We need the shaft of a small series motor, with its pinion cut on the lower end. Heights are up from the middle of the gear's face.
- Gear: 107 teeth, left-hand helix of 20°, normal module 0.7, profile shift coefficient -0.25, 9 mm face, 42.46 mm between centres. The shaft has 7 teeth.
- Two 7 x 19 x 6 mm ball bearings, with their lower faces at 12.2 and 113.5 mm. The lower one goes on over the teeth.
- Pressed on between them, all for a 9 mm shaft: commutator at 20 to 32 mm, armature core at 44.5 to 92.5 mm, fan at 103.5 to 111.5 mm.

It turns either way at up to 13,200 rpm. The motor gives 0.25 N m at its peak. In a jam the clutch behind the gear slips at 5.7 N m, which is 5.7 × 7/107 = 0.37 N m here. The teeth get a smear of grease. Yearly number: 5,000.

The lower bearing must pass over the teeth, so they measure 6.96 mm across the tips, just under its 7 mm seat. They are right-handed and 10 mm long, to cover the gear's 9 mm face.

Behind them is a neck of 3.74 mm, 3 mm long, where the hob runs out. It is the weakest section. In a jam, 0.37 N m at the 2.6 mm pitch radius gives about 150 N with the push that separates the gears. At the neck's far end, 8 mm from mid-tooth, that bends it with 150 × 8/5.1 = 235 MPa, reversing every turn. Hence 42CrMo4.

Both ends are turned on 9 mm bar, which stays full size between the bearings and is knurled under the commutator, core and fan. The steps down to 7 mm locate the bearings. The teeth are hobbed and induction-hardened, and the bearing seats are ground.

The model, in build123d:

```python
"""Motor shaft. It is knurled under commutator, core and fan; the knurls are drawn smooth"""

from math import acos, atan, cos, degrees, pi, radians, sin, tan
from build123d import *

MODULE, HELIX, SHIFT, BACKLASH = 0.7, 20, 0.25, 0.06
MOTOR_TEETH = 7
GEAR_Z = 23.5
GEAR_W = 9
B607 = (7, 19, 6, 10.8)
K5 = 0.006
MOTOR_SHAFT_D = 9
MOTOR_BEARING_Z = (35.7, 137)


def polar(radius, angle):
    return radius * cos(radians(angle)), radius * sin(radians(angle))


def turned(*points):
    """The (radius, z) section revolved about z."""
    with BuildPart() as part:
        with BuildSketch(Plane.XZ):
            Polygon(*points, align=None)
        revolve(axis=Axis.Z)
    return part.part


def toothed(module, teeth, shift, helix=0, round_root=False):
    """The section of a 20 degree involute gear, a tooth on +x."""
    pressure = atan(tan(radians(20)) / cos(radians(helix)))
    pitch = module * teeth / 2 / cos(radians(helix))
    base, tip, root = pitch * cos(pressure), pitch + module * (1 + shift), pitch - module * (1.25 - shift)

    def flank(r, side):
        roll = acos(min(base / r, 1))
        half = (pi / 2 + 2 * shift * tan(radians(20))) / teeth - BACKLASH / 2 / pitch
        return r, side * degrees(half + tan(pressure) - pressure - tan(roll) + roll)

    foot, step = root + 0.45 * module * round_root, 360 / teeth
    rise = [foot, (foot + 2 * tip) / 3 - 0.3 * module, tip]
    with BuildSketch() as section:
        with BuildLine():
            for k in range(teeth):
                up, down = ([polar(r, a + k * step) for r, a in (flank(r, side) for r in rise)] for side in (-1, 1))
                ThreePointArc(*up)
                ThreePointArc(up[2], polar(tip, k * step), down[2])
                ThreePointArc(*down)
                ThreePointArc(down[0], polar(root, (k + 0.5) * step), polar(foot, flank(foot, -1)[1] + (k + 1) * step))
        make_face()
    return section.face()


def helical(teeth, shift, hand, width):
    """Helical teeth, z = 0 at mid face."""
    twist = hand * degrees(width * sin(radians(HELIX)) / (MODULE * teeth / 2))
    section = Pos(Z=-width / 2) * Rot(Z=-twist / 2) * toothed(MODULE, teeth, shift, HELIX)
    return Solid.extrude_linear_with_rotation(section, (0, 0, -width / 2), (0, 0, width), twist)


def motor_shaft_profile(stock=0):
    """z = 0 at the middle of the teeth; the hob runs out in the neck behind them; stock is left for grinding."""
    pitch = MODULE * MOTOR_TEETH / 2 / cos(radians(HELIX))
    tip, neck = pitch + MODULE * (1 + SHIFT), pitch - MODULE * (1.3 - SHIFT)
    seat, body = (B607[0] + K5) / 2 + stock, MOTOR_SHAFT_D / 2
    low, high = (z - GEAR_Z for z in MOTOR_BEARING_Z)
    half, top = GEAR_W / 2 + 0.5, high + B607[2]
    return [(0, -half), (tip, -half), (tip, half), (neck, half), (neck, half + 3), (seat - stock - 0.4, low - 0.4), (seat, low), (seat, low + B607[2]),
            (body, low + B607[2]), (body, high), (seat, high), (seat, top - 0.5), (seat - 0.5, top), (0, top)]


with BuildPart() as shaft:
    add(turned(*motor_shaft_profile()))
    Cylinder(4, GEAR_W + 1, mode=Mode.SUBTRACT)
    add(helical(MOTOR_TEETH, SHIFT, 1, GEAR_W + 1))

result = shaft.part
```
